Design the fixed half of a friction hinge that holds and stops a console's lid. Datum: hinge axis; x forward, y outboard from the friction plane, z up.

- Shaft 6 mm; 12 mm friction discs on both faces, squeezed by 1.9 kN.
- A friction plate's lug, 8 x 1.5 mm, centred at z −15.75, must be held from turning.
- Pan floor at z −26.9, M4 studs at x/y −12/35, 107/19, 107/35; walls at x −31.8, y 43.8.
- Pan screw at −23/39; earth lug at 16/26.5 on the mirrored left-hand part: clear both.
- Deck underside z −12.4 from x 5 forward, its rear edge folded down to z −18.4, with a slot 4 mm wide to x 19.5.
- Lid's steel edge, 2 mm thick, lies at x −5, z 8.8 to 10.8 when shut. Stop it at 105°.
- Load at the stop: 9.6 N·m.
- 3,000 a year.

The leaf is an upright blade for the friction stack, folded into a foot on the pan. Both are 2 mm C45: laser cut, bent at 3 mm radius because this steel cracks in tight bends, then hardened, tumbled and nickel plated.

Turned through 105°, the lid's edge comes down behind the axis on a line sloping 15°. The blade has a step cut to that line. The edge acts about 10 mm from the axis, so the stop sees 9.6 / 0.0098 = 980 N, which calls for hard steel.

The same moment tries to tip the leaf backwards. The stud rows are 119 mm apart, so the front pair is pulled by only about 81 N. A rib 8 mm high runs along most of the foot, below the deck.

The blade's head is 13 mm across, enough to back the discs, with a 6.2 mm bore. A window of 8.2 x 2 mm takes the lug. Two notches in the foot clear the pan screw and the earth lug.

CAD program (OpenSCAD, mm):

```openscad
// Right base leaf. A step in its blade stops the lid leaf's rear edge; the long foot under the deck spreads that load

$fn = 96;
eps = 0.01;

HEIGHT = 43.4;
RAIL_T = 1.5;
RUNNER_Z = 1.8;
PAN_T = 1.2;
PAN_Z = RUNNER_Z + RAIL_T;
PAN_FLOOR = PAN_Z + PAN_T;
SHELL_T = 1.2;
HINGE_Z = 31.4;
LID_ANGLE = 105;
LEAF_T = 2;
LEAF_R = 3;
HINGE_BORE = 6.2;
PLATE_T = 1.5;
PLATE_W = 8;
PLATE_DROP = 16.5;
// from the hinge
BASE_FOOT = [-30, 115];
BASE_W = 42;
BASE_STUDS = [[-12, 35], [107, 19], [107, 35]];
LEAF_FOOT = [-5, 88];
FOOT_Z = HEIGHT - SHELL_T - LEAF_T - HINGE_Z;  // underside of the lid leaf's foot, over the axis

t = LEAF_T;
floor_z = PAN_FLOOR - HINGE_Z;
rear = BASE_FOOT[0];
front = BASE_FOOT[1];
root = floor_z + t + LEAF_R;
rib = floor_z + 8;
rib_end = 75;

// A box between limits on each axis.
module block(x, y, z) {
    translate([x[0], y[0], z[0]])
        cube([x[1] - x[0], y[1] - y[0], z[1] - z[0]]);
}

// Where a point of the lid, u in front of the axis and z over it, lies when the lid is fully open.
function opened(u, z) = [
    u * cos(LID_ANGLE) - z * sin(LID_ANGLE),
    u * sin(LID_ANGLE) + z * cos(LID_ANGLE)
];

// Points of an arc about c, from angle a0 to a1
function arc(c, r, a0, a1, n = $fn / 4) =
    [for (i = [0:n]) let (a = a0 + (a1 - a0) * i / n) c + r * [cos(a), sin(a)]];

module blade() {
    rotate([90, 0, 0])
        linear_extrude(t, center = true)
            difference() {
                union() {
                    polygon([
                        [rear, root], [rib_end, root], [rib_end, rib], [27, rib],
                        [18, -12.4], [4, 5.1], [-6, 2.5], opened(0, 7.2),
                        opened(LEAF_FOOT[0], FOOT_Z - 1), opened(LEAF_FOOT[0], FOOT_Z + 3),
                        [-14, -15], [rear, rib]
                    ]);
                    circle(r = 6.5);
                }
                circle(d = HINGE_BORE);
                // takes the friction plate's lug
                translate([0, PLATE_T / 2 - PLATE_DROP])
                    square([PLATE_W + 0.2, t], center = true);
            }
}

// A right-angle bend of inside radius LEAF_R
module bend() {
    centre = [t / 2 + LEAF_R, root];
    translate([rear, 0, 0])
        rotate([90, 0, 90])
            linear_extrude(rib_end - rear)
                polygon(concat(
                    [[BASE_W, floor_z]],
                    arc(centre, LEAF_R + t, 270, 180),
                    [[-t / 2, floor_z + 3 * t], [t / 2, floor_z + 3 * t]],
                    arc(centre, LEAF_R, 180, 270),
                    [[BASE_W, floor_z + t]]
                ));
}

module leaf() {
    difference() {
        union() {
            blade();
            bend();
            block([rib_end - eps, front], [3 * t, BASE_W], [floor_z, floor_z + t]);
        }
        // room for a pan screw and the earth lug
        for (c = [[[rear - eps, -19], 35.5], [[8, 34], 18]])
            block(c[0], [c[1], BASE_W + eps], [floor_z - eps, floor_z + t + eps]);
        for (p = BASE_STUDS)
            translate([p[0], p[1], floor_z])
                cylinder(d = 4.5, h = 6, center = true);
    }
}

leaf();
```
